A copper bridge in a battery switch is lifted off its fixed contacts by a face cam as it turns. Copper must not rub on the cam, so another part has to do it. Datum: the bridge's contact face, z = 0.

- Bridge: bar 12.7 mm wide, 6.35 mm thick, 41 mm long.
- Spring: 9 mm outside, pressing on the middle of the bar's back with 60 to 108 N. Its force must reach the copper directly.
- Cam: two equal tracks, radii 6 to 10.8 mm, with flanks up to 52°. On the cam's top its face is at z = −5 mm. The followers lie square to the bar. With contacts closed they hang free.
- Guide: a bore of 10.9 mm radius in the rotor, with its ceiling at z = 8.5 mm when the bridge is highest.
- The cam is glass-filled nylon, greased. Sparks occur nearby.

The follower must stay fixed to the bar under a load that changes with every turn, so I mould it round the bar, with the parting face at the bar's mid-thickness. Flame-retardant PBT-GF30 takes up little water and slides on nylon as an unlike plastic.

The body covers 13 mm of the bar's length and leaves both ends free as contacts. Its rounded sides, 10.6 mm in radius, run in the guide with 0.3 mm of play. Plastic is 1.2 mm thick below the bar and 1.5 mm above. A round seat, 9.3 mm wide, is left open down to the copper, so the spring stands on metal.

Two teeth, one on each side of the bar, reach to z = −5 mm. Each carries up to 54 N. Their tips have a 1.5 mm radius, and their flanks of about 62° are steeper than the cam's, so only the tips touch. The teeth are shaped along radial lines, so the tips bear across their full width of 4.2 mm. In the 4.8 mm track that leaves 0.3 mm free on each side.

CAD program (build123d, mm):

```python
"""Bridge carrier."""

from math import radians, tan
from build123d import *

DRAFT = 0.5
PLAY = 0.15
BREAK = 0.3
ON = -90
UP = (Align.CENTER, Align.CENTER, Align.MIN)
WIDTH = 69.5
CAM_R = 8.4
CAM_W = 4.2
LIFT = 3
TOOTH = [(-20, -4.1, 0), (0, 1.7, 1.5), (20, -4.1, 0)]  # as it stands on the cam's top
PROUD = 2
BRIDGE_L, BRIDGE_W, BRIDGE_T, BRIDGE_R = 41, 12.7, 6.35, 0.8  # drawn bar 1/2 x 1/4 inch
CARRIER_R, CARRIER_L, CARRIER_FLOOR, CARRIER_TOP = 10.6, 13, 1.2, 1.5
SPRING_D = 9


def level(z):
    return Plane.XY.offset(z)


def cam_form(rows, width):
    """A notch or tooth of the face cam. Its flanks are radial lines, so that they bear across the whole track"""
    middle = (rows[0][0] + rows[-1][0]) / 2
    points = [(CAM_R * tan(radians(angle - middle)), -depth) for angle, depth, _ in rows]
    with BuildSketch() as outline:
        with BuildLine():
            FilletPolyline(*points, radius=[radius for _, _, radius in rows[1:-1]])
            Polyline(points[-1], (0, points[0][1] + BREAK), points[0])
        make_face()
    track = Pos(Z=-CAM_R) * tube(CAM_R + width / 2, CAM_R - width / 2, 2 * CAM_R)
    with BuildPart() as form:
        for spread in (0.5, 1.5):
            with BuildSketch(Plane.YZ.rotated((0, 0, middle - ON)).offset(spread * CAM_R)):
                add(outline.sketch)
                scale(by=(spread, 1, 1), about=(0, 0, 0))
        loft(ruled=True)
        add(track, mode=Mode.INTERSECT)
    return form.part


def make_bridge():
    """Moving contact; z = 0 is its contact face"""
    with BuildPart() as bridge:
        with BuildSketch(Plane.YZ):
            RectangleRounded(BRIDGE_W, BRIDGE_T, BRIDGE_R, align=(Align.CENTER, Align.MIN))
        extrude(amount=BRIDGE_L / 2, both=True)
    return bridge.part


def carrier_moulding():
    """The carrier without the bridge's room: its two teeth ride on the cam, so that the copper never does"""
    tooth = cam_form(TOOTH, CAM_W)
    with BuildPart() as carrier:
        with BuildSketch(level(BRIDGE_T / 2)) as outline:
            Circle(CARRIER_R)
            Rectangle(CARRIER_L, WIDTH, mode=Mode.INTERSECT)
        extrude(amount=BRIDGE_T / 2 + CARRIER_TOP, taper=DRAFT)
        extrude(outline.sketch, amount=-BRIDGE_T / 2 - CARRIER_FLOOR, taper=DRAFT)
        with Locations((0, 0, BRIDGE_T)):  # seat in which the spring stands on the copper
            Cylinder(SPRING_D / 2 + PLAY, CARRIER_TOP, align=UP, mode=Mode.SUBTRACT)
        with Locations((0, 0, -PROUD - LIFT)), PolarLocations(0, 2):
            add(tooth)
    return carrier.part


def tube(outer_r, inner_r, height):
    with BuildPart() as ring:
        Cylinder(outer_r, height, align=UP)
        Hole(inner_r)
    return ring.part


moulding, bridge = carrier_moulding(), make_bridge()
with BuildPart() as carrier:
    add(moulding)
    add(bridge, mode=Mode.SUBTRACT)

result = carrier.part
```
